A robot's forearm must come off its roll drive by screws reached from outside, while the drive stays closed. This plate sits between them. Heights are from the drive's output face, forward positive.

- Output: closed in the middle, 69.97 mm across, sixteen M3 threads, 7 mm deep, on 62 mm, and a 3 mm dowel at 24 mm radius that stands out 4 mm.
- The reducer's fixed nose, 74 mm across, ends at −2.5. The fixed housing ends at −7.
- Forearm collar: 96 mm outside, face at 5, with a 72 mm centring bore. The forearm's tube starts at 8, and a ring inside its end narrows the way there to 56 mm. Eight M3 screws on 88.5 mm reach 8 mm past the face, and the collar needs one 3 mm dowel on that circle.
- Tilt 180 N m, or 255 for an instant if the supply fails; torque 74 N m peak.
- Zero: a 4 mm gauge blade must drop into a notch in the housing's front edge and one in the plate, 112.5° clockwise from the output's dowel, seen from the front.
- Coolant splash. 300 a year.

The two screw circles do different jobs. Sixteen M3 screws on the inner one hold the plate to the drive. In tilt the worst of them sees 4 x 255 / (16 x 0.062) = 1,030 N, which M3 carries. Their heads are sunk 3.5 mm, because the ring in the tube's end comes down just above them. The plate is 7.5 mm thick there, so 4 mm is clamped and 6 mm of thread engages.

The outer circle has eight threads through an 11 mm deep rim, enough for the collar's screws.

The plate is turned from 6061 bar. A 70 mm recess centres it on the output, and a 71.94 mm spigot centres the collar. The rim hangs back to −6 as a skirt. It turns 2 mm clear of the fixed nose and 1 mm from the housing, so splash has only a narrow, bent way in. The zero notches, 4 mm wide, widen the gap at the housing, but not the one past the nose. Two dowels keep the forearm's angle when it is changed.

CAD program (build123d, mm):

```python
"""J4 output plate."""

import math
from typing import NamedTuple
from build123d import *

SLIP = 0.03
TIGHT = 0.01
LEAD = 0.5  # lead-in chamfer
PITCH = {2.5: 0.45, 3: 0.5, 4: 0.7, 5: 0.8, 6: 1, 8: 1.25}
CLEAR = {2.5: 2.9, 3: 3.4, 4: 4.5, 5: 5.5, 6: 6.6, 8: 9, 12: 13.5}
COUNTERBORE = {3: 6, 4: 8, 5: 10, 6: 11, 8: 14, 12: 22}
SINK = 2.24  # ISO 10642 head, in diameters
NOTCH, NOTCH_LONG = 4, 14  # zero notches


def face(way, at=0, centre=(0, 0, 0)):
    """The plane at that coordinate which looks along way ("+X" to "-Z"). Its y is up, unless it lies level."""
    axis, sign = "XYZ".index(way[1]), 1 if way[0] == "+" else -1
    origin = [at if k == axis else c for k, c in enumerate(centre)]
    return Plane(origin, x_dir=[(0, sign, 0), (-sign, 0, 0), (sign, 0, 0)][axis], z_dir=[sign * (k == axis) for k in range(3)])


def polar(r, degrees):
    return r * math.cos(math.radians(degrees)), r * math.sin(math.radians(degrees))


def circle(pcd, count, start=0):
    return [polar(pcd / 2, start + 360 * k / count) for k in range(count)]


def on(plane, points):
    return [plane.location * Pos(x, y) for x, y in points]


def around(plane, d, count, start=0):
    """Places on a cylinder about the plane's normal, looking outward."""
    return [plane.location * Rot(0, 0, start + 360 * k / count) * Pos(d / 2, 0, 0) * Rot(0, 90, 0) for k in range(count)]


def outline(points, plane=Plane.XY):
    """A sketch through (x, y) or (x, y, corner radius)."""
    with BuildSketch(plane) as sketch:
        with BuildLine():
            Polyline([p[:2] for p in points], close=True)
        make_face()
        for x, y, r in [p for p in points if len(p) > 2 and p[2]]:
            fillet(sketch.vertices().sort_by_distance((x, y, 0))[0], r)
    return sketch.sketch


def broken(rows):
    """(diameter, z) rows as (radius, z) points; a third number chamfers that corner."""
    points, out = [Vector(r[0] / 2, r[1]) for r in rows], []
    for k, row in enumerate(rows):
        sides = [points[k - 1], points[(k + 1) % len(rows)]] if len(row) > 2 else []
        out += [points[k] + (p - points[k]).normalized() * row[2] for p in sides] or [points[k]]
    return [(round(p.X, 4), round(p.Y, 4)) for p in out]


def turn(rows, plane=Plane.XY, mode=Mode.ADD):
    """Revolves the (diameter, z) rows about the plane's normal."""
    revolve(outline(broken(rows), Plane(plane.origin, x_dir=plane.x_dir, z_dir=-plane.y_dir)), Axis(plane.origin, plane.z_dir), mode=mode)


class Holes(NamedTuple):
    """A pattern of holes. Each place lies on the face and looks out of it."""
    name: str
    places: list
    d: float
    depth: float
    pitch: float = 0  # tapped
    through: bool = False
    bore: tuple = ()  # counterbore: diameter, depth
    cone: float = 0  # countersink's diameter
    reamed: bool = False
    bored_on: float = 0  # a port whose tap drill runs on to this depth

    @property
    def drilled(self):
        return self.bored_on or (self.depth if self.through or not self.pitch else self.depth + 2 * self.pitch)

    def seats(self, lift=0):
        """Where the heads bear: lift above the face, or on the counterbore's floor."""
        return [p * Pos(0, 0, lift - (self.bore[1] if self.bore else 0)) for p in self.places]

    def threads(self):
        return [{"male": False, "d": self.d, "pitch": self.pitch, "from": list(p.position), "to": list((p * Pos(0, 0, -self.depth)).position)} for p in self.places]


def tapped(name, places, m, depth, through=False, pitch=0):
    return Holes(name, places, m, depth, pitch or PITCH[m], through)


def clear(name, places, m, depth, sunk=0, cone=False):
    return Holes(name, places, CLEAR[m], depth, through=True, bore=(COUNTERBORE[m], sunk) if sunk else (), cone=SINK * m if cone else 0)


def drill(*patterns):
    for h in patterns:
        rows = [(h.d, 0.5)]
        if h.bore:
            rows = [(h.bore[0], 0.5), (h.bore[0], -h.bore[1]), (h.d, -h.bore[1])]
        if h.cone:
            rows = [(h.cone + 1, 0.5), (h.d, (h.d - h.cone) / 2)]
        rows += [(h.d, -h.depth)] + ([(h.d - h.pitch, -h.depth), (h.d - h.pitch, -h.drilled)] if h.drilled > h.depth else [])
        with BuildPart() as tool:
            turn([(0, 0.5), *rows, (0, -h.drilled)])
        with Locations(*h.places):
            add(tool.part, mode=Mode.SUBTRACT)


class Dowel(NamedTuple):
    """Pins that clock one piece on another: pressed into the face that they stand on, and sliding in the other piece"""
    d: float
    length: float
    proud: float
    points: list

    def tight(self, plane):
        return Holes("dowel", on(plane, self.points), self.d - (TIGHT if self.d < 8 else 2 * TIGHT), self.length - self.proud, reamed=True)

    def loose(self, plane, through=0):
        """The plane is the pins' own, in the other piece's coordinates."""
        return Holes("dowel", [p * Rot(180, 0, 0) for p in on(plane, self.points)], self.d + SLIP, through or self.proud + 0.5, through=bool(through), reamed=True)


class Notch(NamedTuple):
    """A zero notch in a rim, open from the radius root outward. Each joint has one on either side: at zero, a 4 mm gauge blade drops into both"""
    plane: Plane
    toward: tuple
    root: float
    deep: float

    @property
    def ends(self):
        return [self.plane.origin + Vector(self.toward).normalized() * (self.root + r) for r in (NOTCH / 2, NOTCH_LONG - NOTCH / 2)]


def notch(*notches):
    for n in notches:
        with BuildSketch(Plane((n.ends[0] + n.ends[1]) / 2, x_dir=n.toward, z_dir=n.plane.z_dir)) as slot:
            SlotOverall(NOTCH_LONG, NOTCH)
        extrude(slot.sketch, -n.deep, mode=Mode.SUBTRACT)


class Seat(NamedTuple):
    """Stepped round bores, milled from one face: (diameter, depth) from the mouth in; a third number is a lead-in."""
    name: str
    plane: Plane
    steps: list
    above: float = 0  # the first step also clears what stands this far above the face


class Wave(NamedTuple):
    """Strain wave unit with its crossed roller bearing. z = 0 is the seat, the output looks up."""
    ratio: int
    od: float
    length: float  # to the output face
    pcd: float
    count: int
    screw: int
    grip: float  # what the case screws clamp
    nose: float
    output: float
    output_pcd: float
    output_screw: int
    output_depth: float
    dowel: Dowel
    output_count: int = 8
    cup: float = 0  # the flexspline's bore, where the output ring is much wider

    @property
    def bolts(self):
        return circle(self.pcd, self.count, 180 / self.count if self.od > 80 else 0)

    @property
    def output_bolts(self):
        return circle(self.output_pcd, self.output_count, 180 / self.output_count)

    @property
    def output_holes(self):
        return tapped("output", on(face("+Z", self.length), self.output_bolts), self.output_screw, self.output_depth)

    @property
    def bore(self):
        return self.cup or self.output - 2


J4_WAVE = Wave(81, 90, 29, 84, 12, 3, 17, 74, 70, 62, 3, 7, Dowel(3, 10, 4, [(24, 0)]), 16, 52)  # hat unit 20; its ring is the output, so 80 becomes 81


class TubeEnd(NamedTuple):
    """A tube in its collar. Its ends are machined outside and in, so the extrusion's tolerance is in no fit. It is bonded in a jig, and locked by radial screws into a ring inside.
    The spigot runs on past the mouth, so an O-ring and a ring outside wait on it. The ring then presses the O-ring into the mouth's cone, which is wider than the cord: it passes no edge."""
    d: float
    wall: float
    collar: float
    deep: float
    count: int
    screw: int
    ring_screw: int
    ring_pcd: float
    cord: float

    @property
    def spigot(self):
        return self.d - SKIM

    @property
    def spigot_long(self):
        return self.deep + RING_THICK + PARKING

    @property
    def seat(self):
        return self.spigot + TUBE_PLAY

    @property
    def cone(self):
        """A triangular gland, whose sides are 1.4 cords long: it squeezes by 18%, and is filled to 80%."""
        return 1.4 * self.cord - TUBE_PLAY / 2

    @property
    def bore(self):
        return self.d - 2 * self.wall + SKIM

    @property
    def ring_bolts(self):
        return circle(self.ring_pcd, self.count)

    def socket(self, mouth):
        return Seat("tube socket", mouth, [(self.seat, self.deep, self.cone)])

    def radial(self, middle, d):
        return around(middle, d, self.count, 180 / self.count)

    def collar_holes(self, mouth):
        return clear("tube screws", self.radial(mouth.offset(-self.deep / 2), self.collar), self.screw, (self.collar - self.spigot) / 2 + 1, cone=True)

    def mouth_holes(self, mouth):
        return tapped("collar ring screws", on(mouth, self.ring_bolts), self.ring_screw, 9.5)

    def tube_rows(self, length):
        end = [(self.d - 2 * self.wall, self.deep), (self.bore, self.deep), (self.bore, 0, LEAD), (self.spigot, 0, LEAD), (self.spigot, self.spigot_long), (self.d, self.spigot_long)]
        return end + [(d, length - z, *lead) for d, z, *lead in end[::-1]]

    def middles(self, length):
        return [Plane.XY.offset(z) for z in (self.deep / 2, length - self.deep / 2)]

    def tube_holes(self, length):
        return clear("tube screws", [p for middle in self.middles(length) for p in self.radial(middle, self.spigot)], self.screw, self.wall)

    def bonding_holes(self, length):
        """A sunk screw at each end clocks the nut ring, and draws it against the bare bore: the earth passes from tube to ring, and by the radial screws to the collar"""
        return clear("bonding screws", [p for middle in self.middles(length) for p in around(middle, self.spigot - 0.6, 1)], 3, self.wall, cone=True)

    @property
    def nut_rows(self):
        od, bore = self.bore - NUT_PLAY, self.d - 2 * self.wall - 4 * self.screw
        return [(bore, 0, 1), (od, 0, 0.2), (od, self.deep, 0.2), (bore, self.deep, 1)]

    @property
    def nut_holes(self):
        middle, od, deep = Plane.XY.offset(self.deep / 2), self.bore - NUT_PLAY, 2 * self.screw + 1
        return [tapped("tube screws", self.radial(middle, od), self.screw, deep, through=True), tapped("bonding screw", around(middle, od, 1), 3, deep, through=True)]

    @property
    def ring_rows(self):
        return [(self.seat + 0.1, 0, 0.2), (self.collar, 0, LEAD), (self.collar, RING_THICK, LEAD), (self.seat + 0.1, RING_THICK, LEAD)]

    @property
    def ring_holes(self):
        return [clear("collar screws", on(face("+Z", RING_THICK), self.ring_bolts), self.ring_screw, RING_THICK)]


SKIM, TUBE_PLAY, NUT_PLAY, RING_THICK, PARKING = 1, 0.2, 0.1, 8, 4  # taken off the raw tube's diameters; room for the epoxy; the nut ring's slip fit; the collar ring, and how far it slides back
FORE = TubeEnd(80, 4, 96, 16, 8, 4, 3, 88.5, 1.5)
COLLAR_MOUTH_Y = 92
FORE_START = COLLAR_MOUTH_Y - FORE.deep
ELBOW_FRONT = 61
R4_Y = 39
J4_ZERO = polar(1, -67.5)  # toward the housing's zero notch, between two of the collar's screws; the plate's x runs the other way
COLLAR_Y = R4_Y + J4_WAVE.length
COLLAR_FLOOR = FORE_START - COLLAR_Y
COLLAR_FOOT = 5
COLLAR_PILOT = 72
PLATE4_SKIRT = ELBOW_FRONT + 1 - COLLAR_Y
PLATE4_TOP, COLLAR_DOWEL = COLLAR_FLOOR - LEAD, Dowel(3, 10, 4, [polar(FORE.ring_pcd / 2, 22.5)])
PLATE4_ROWS = [(J4_WAVE.nose + 4, PLATE4_SKIRT), (FORE.collar, PLATE4_SKIRT, 1), (FORE.collar, COLLAR_FOOT, 0.2), (COLLAR_PILOT - 2 * SLIP, COLLAR_FOOT), (COLLAR_PILOT - 2 * SLIP, PLATE4_TOP, LEAD),
               (36, PLATE4_TOP), (36, 0), (J4_WAVE.output, 0), (J4_WAVE.output, -2, LEAD), (J4_WAVE.nose + 4, -2)]
PLATE4_OUTPUT_HOLES = clear("J4 output screws", on(face("+Z", PLATE4_TOP), J4_WAVE.output_bolts), J4_WAVE.output_screw, PLATE4_TOP, sunk=3.5)
PLATE4_DOWELS = [J4_WAVE.dowel.loose(Plane.XY), COLLAR_DOWEL.tight(face("+Z", COLLAR_FOOT))]
PLATE4_NOTCH = Notch(face("-Z", PLATE4_SKIRT), (-J4_ZERO[0], J4_ZERO[1], 0), FORE.collar / 2 - 5, 5)
PLATE4_RIM_HOLES = tapped("collar ring screws", on(face("+Z", COLLAR_FOOT), FORE.ring_bolts), FORE.ring_screw, COLLAR_FOOT - PLATE4_SKIRT, through=True)

with BuildPart() as plate:
    turn(PLATE4_ROWS)
    drill(PLATE4_OUTPUT_HOLES, PLATE4_RIM_HOLES, *PLATE4_DOWELS)
    notch(PLATE4_NOTCH)

result = plate.part
```
